One axle has to do three jobs in a toy loader with an air-driven grab. Each loader uses four, so 800,000 are needed a year.

- As a gear shaft, it turns dry in round 4.9 mm holes and carries 21 N mm between two gears, or 108 N mm when a child winds against the stop.
- As the boom's tip axle, it carries 0.5 N across its length. Gripping adds up to 19 N from each of two jaw links, 20 mm to each side of its middle. The air cylinder's foot holds it against them, in a hole that bears up to 7.1 mm to each side of the middle. The retaining collars' outer faces lie 31.9 mm to each side of its middle, and they need their full grip.
- As the stay of a jaw link, it sits between two sockets whose floors are 63.8 mm apart. The link's eyes are 73.8 mm apart, and gripping presses the stay with up to 19 N.
- Gears, collars and sockets have cross-shaped holes, 4.66 mm across with slots 1.76 mm wide. They must grip by hand pressure and come off again.
- It is used indoors and never oiled.

Length comes first: 63.8 mm fills the link's sockets from floor to floor, so the gripping force passes through the end faces and not through the press fit. The same length ends flush with the collars on the tip axle.

The section is a cross 4.7 mm over its arms with 1.8 mm ribs. That is 0.2 mm loose in the round holes and 0.04 mm tight in the cross holes, whose shape carries the torque. At the stop, the ribs see about 108 × 1.8 / 15 = 13 MPa in shear. Acetal slides dry on other plastics and suits injection moulding in a two-plate mould.

The link is the slender case. With a second moment of about 16 mm⁴ and a modulus of 2,600 MPa, buckling over 73.8 mm starts at π² × 2,600 × 16 / 73.8² = 75 N, against 19 N.

The tip axle is the one that bends most. The links load it 20 − 7.1 = 12.9 mm outside the foot's bearing, with 19 × 12.9 = 245 N mm. That makes 245 × 2.35 / 16 = 36 MPa, against a yield stress of about 60 MPa.

Both ends taper by 0.3 mm in radius over the last 0.6 mm, so that they find the cross holes.

The part in CadQuery (millimetres):

```python
"""Axle 8."""

import cadquery as cq

PITCH = 8.0
PLAY = 0.1  # each end of the axle stops this far short of whole pitches
LEAD_IN = 0.3
AXLE_D, AXLE_RIB = 4.7, 1.8  # the standard 4.8 cross, less running clearance

length = 8

r, end = AXLE_D / 2, length * PITCH / 2 - PLAY

# round rod with a tapered lead-in at each end
rod = (
    cq.Workplane("XZ")
    .polyline([
        (0, -end),
        (r - LEAD_IN, -end),
        (r, 2 * LEAD_IN - end),
        (r, end - 2 * LEAD_IN),
        (r - LEAD_IN, end),
        (0, end),
    ])
    .close()
    .revolve(360, (0, 0, 0), (0, 1, 0))
)

cross = (
    cq.Workplane("XY")
    .box(2 * AXLE_D, AXLE_RIB, 2 * end)
    .union(cq.Workplane("XY").box(AXLE_RIB, 2 * AXLE_D, 2 * end))
)

result = cross.intersect(rod)
```
